A swivel flange turns this part through 180 degrees; it carries a suction tool and brings it vacuum. The datum is the swivel axis on the flange face. The flange has M4 threads with 7 mm sleeves on a 21 mm circle, at 45 degrees to the x axis. Vacuum arrives on the axis, through the 3.6 mm bore of a flat 10 mm shaft end. The tool's upright stands at x = 79.5, y = -14.5, on a face 19 mm above the flange. Its foot is 31 x 13 mm, takes vacuum at its centre, and has M3 threads at (8.5, 4) and (-8.5, -4) and 2.5 mm dowel holes at (11, -4) and (-11, 4) from there. Tool and part weigh under 0.3 kg. Stay within 105 mm of the axis. The shop's cross drills reach about 40 mm. 200 a year.

Less than 0.3 kg at 80 mm is about 0.23 N m, under 1 MPa in a bar 13 x 19 mm. Screws and air passages set the sizes, so I mill it from 6061 for low inertia. A 32 mm hub takes two diagonal M4 screws and their sleeves. From there a 14 mm neck steps sideways into the bar, which ends at x = 95; its far corner is 97 mm from the axis.

Vacuum rises in the hub and runs through 3.3 mm cross drillings, 14 mm above the flange, each closed by an M4 plug. Along the bar one drilling would have to be 64 mm deep, beyond our drills. I drill 38 mm from the end and bridge the other 26.5 mm with a milled channel in the underside, 3.2 mm wide, with a seat for a bonded cover strip.

The drilling from the neck's end face, x = 38, to the hub is also 38 mm deep, but an ordinary chuck can't get to it: the bar runs on 57 mm past its mouth, only 8 mm from its axis. So this one is drilled and tapped with the tool held in an extension 12 mm in diameter that stands at least 60 mm out of the chuck. It passes the bar with 2 mm to spare, and a note in the program calls for it.

Recesses for face O-rings seal the joints to shaft and upright.

CAD program (build123d, mm):

```python
"""Arm."""

import math
from collections import namedtuple
from build123d import *

PITCH = {3: 0.5, 4: 0.7, 5: 0.8, 6: 1.0, 8: 1.25}
CLEAR = {3: 3.4, 4: 4.5, 5: 5.5, 8: 9.0}
COUNTERBORE = {3: 6.0, 4: 7.8, 5: 9.4, 8: 14.5}
SLEEVE = {7: (5.3, 3.0), 5: (3.2, 2.4)}  # centring sleeves by outside diameter: bore, length
RING_SEAT = (8.2, 1.15)
DRILL_POINT, JIG_POINT = 140, 118  # carbide drills on mill and lathe, steel drills in a jig
AIR_D = 3.3  # drilled air passages
FLANGE_PCD = 21.0
ARM_H, HUB_D, NECK_W, ARM_L, HUB_SINK = 19.0, 32.0, 14.0, 95.0, 5.5
CRANK_X, BAR_Y, CRANK_CHAMFER, CRANK_R, ARM_FILLET = (26.0, 38.0), (-21.0, -8.0), 3.0, 5.0, 3.5
AIR_Z, AIR_X = 14.0, 31.5
BRIDGE_X = 58.0
BRIDGE = (3.2, 4.0)
STRIP_SEAT = (6.6, 1.0)
UPRIGHT_W = 31.0
UPRIGHT_AT = (ARM_L - UPRIGHT_W / 2, sum(BAR_Y) / 2)
UPRIGHT_SCREWS, UPRIGHT_DOWELS = [(8.5, 4.0), (-8.5, -4.0)], [(11.0, -4.0), (-11.0, 4.0)]  # dowels
SIDES = {"+X": (0, 90, 0), "-X": (0, -90, 0), "+Y": (-90, 0, 0), "-Y": (90, 0, 0), "+Z": (0, 0, 0), "-Z": (180, 0, 0)}
HIGH = (Align.CENTER, Align.CENTER, Align.MAX)


def at(x, y, z, side="+Z", turn=0):
    """A place whose z axis looks out of that side."""
    return Location((x, y, z), SIDES[side]) * Rot(0, 0, turn)


def on_z(z, points):
    return [(x, y, z) for x, y in points]


Holes = namedtuple("Holes", "name side points cuts angle", defaults=[DRILL_POINT])
Cut = namedtuple("Cut", "kind d depth pitch", defaults=[0])


def drilled(d, depth):
    return [Cut("drill", d, depth)]


def tapped(d, depth, pitch=None, on_to=None):
    pitch = pitch or PITCH[d]
    return [Cut("drill", round(d - pitch, 1), on_to or depth + 3 * pitch), Cut("tap", d, depth, pitch)]


def sunk(d, depth):
    return [Cut("flat", d, depth)]


def for_screw(d, wall, sink=0):
    return drilled(CLEAR[d], wall + 0.5) + (sunk(COUNTERBORE[d], sink) if sink else [])


def seat(d, depth):
    return [Cut("seat", d, depth)]


def sleeve_seat(d=7, coat=0.0):
    return seat(d + coat, SLEEVE[d][1] / 2 + 0.1)


def reamed(d, depth):
    return [Cut("drill", round(d - 0.14, 1), depth + 1), Cut("ream", d, depth)]


def lead_in(d, width=0.4):
    return [Cut("chamfer", d + 2 * width, width)]


def cut_holes(table):
    """Sinks a table of holes into the piece that is being built."""
    for holes in table:
        with Locations(*[at(*point, holes.side) for point in holes.points]):
            for cut in holes.cuts:
                r = cut.d / 2
                if cut.kind == "chamfer":
                    Cone(r - cut.depth - 0.3, r, cut.depth + 0.3, align=HIGH, mode=Mode.SUBTRACT)
                    continue
                Cylinder(r, cut.depth, align=HIGH, mode=Mode.SUBTRACT)
                if cut.kind == "drill":
                    with Locations((0, 0, -cut.depth)):
                        Cone(0, r, r / math.tan(math.radians(holes.angle / 2)), align=HIGH, mode=Mode.SUBTRACT)


def near(sketch, *points):
    """The corners of a sketch that lie next to these points."""
    return [min(sketch.vertices(), key=lambda v: math.hypot(v.X - x, v.Y - y)) for x, y in points]


def slot_between(plane, a, b, w):
    with BuildSketch(plane) as slot:
        SlotCenterPoint(((a[0] + b[0]) / 2, (a[1] + b[1]) / 2), b, w)
    return slot.sketch


HUB_SCREW = FLANGE_PCD / 2 * math.sqrt(0.5)


def arm_outline():
    neck = NECK_W / 2
    with BuildSketch() as outline:
        Polygon((0, -neck), (CRANK_X[0], -neck), (CRANK_X[0], BAR_Y[0]), (ARM_L, BAR_Y[0]), (ARM_L, BAR_Y[1]), (CRANK_X[1], BAR_Y[1]), (CRANK_X[1], neck), (0, neck), align=None)
        Circle(HUB_D / 2)
        chamfer(near(outline, (CRANK_X[1], neck)), CRANK_CHAMFER)
        fillet(near(outline, (CRANK_X[0], BAR_Y[0])), CRANK_R)
        fillet(near(outline, (CRANK_X[0], -neck), (CRANK_X[1], BAR_Y[1]), (HUB_D / 2, neck), (HUB_D / 2, -neck)), ARM_FILLET)
    return outline.sketch


def plugged(depth):
    """A passage behind an M4 plug."""
    return tapped(4, 5.5, on_to=depth) + lead_in(4, 0.5)


def under_upright(points, z):
    return [(UPRIGHT_AT[0] + x, UPRIGHT_AT[1] + y, z) for x, y in points]


HUB_SCREWS, ARM_SINK = [(s * HUB_SCREW, s * HUB_SCREW) for s in (-1, 1)], 3.5
ARM_PLUGS = [("+X", (CRANK_X[1], 0, AIR_Z), CRANK_X[1]), ("+Y", (AIR_X, NECK_W / 2, AIR_Z), NECK_W / 2 - UPRIGHT_AT[1] + 1),
             ("+X", (ARM_L, UPRIGHT_AT[1], AIR_Z), ARM_L - BRIDGE_X + 1), ("-Z", (*UPRIGHT_AT, 0), ARM_H + 0.5)]  # drill and tap the first with a 12 mm extension, at least 60 mm out of the chuck, to pass the bar
BRIDGE_ENDS = [(x, UPRIGHT_AT[1]) for x in (AIR_X, BRIDGE_X)]
ARM_HOLES = [
    Holes("flange screws", "+Z", on_z(ARM_H, HUB_SCREWS), for_screw(4, ARM_H, HUB_SINK)),
    Holes("upright O-ring", "+Z", [(*UPRIGHT_AT, ARM_H)], seat(*RING_SEAT)),
    Holes("upright dowels", "+Z", under_upright(UPRIGHT_DOWELS, ARM_H), reamed(2.48, 3.5)),
    Holes("flange sleeves", "-Z", on_z(0, HUB_SCREWS), sleeve_seat()),
    Holes("vacuum inlet", "-Z", [(0, 0, 0)], drilled(AIR_D, AIR_Z + 1) + seat(*RING_SEAT)),
    Holes("risers of the channel", "-Z", on_z(0, BRIDGE_ENDS), drilled(AIR_D, AIR_Z + 1)),
    Holes("upright screws", "-Z", under_upright(UPRIGHT_SCREWS, 0), drilled(3.2, ARM_H + 0.5) + seat(6.8, ARM_SINK)),
    *[Holes("vacuum drilling", side, [point], plugged(depth), JIG_POINT) for side, point, depth in ARM_PLUGS],
]


def bridge_outline(w):
    return slot_between(Plane.XY, *BRIDGE_ENDS, w)


with BuildPart() as arm:
    extrude(arm_outline(), amount=ARM_H)
    for w, depth in (STRIP_SEAT, BRIDGE):
        extrude(bridge_outline(w), amount=depth, mode=Mode.SUBTRACT)
    cut_holes(ARM_HOLES)

result = arm.part
```
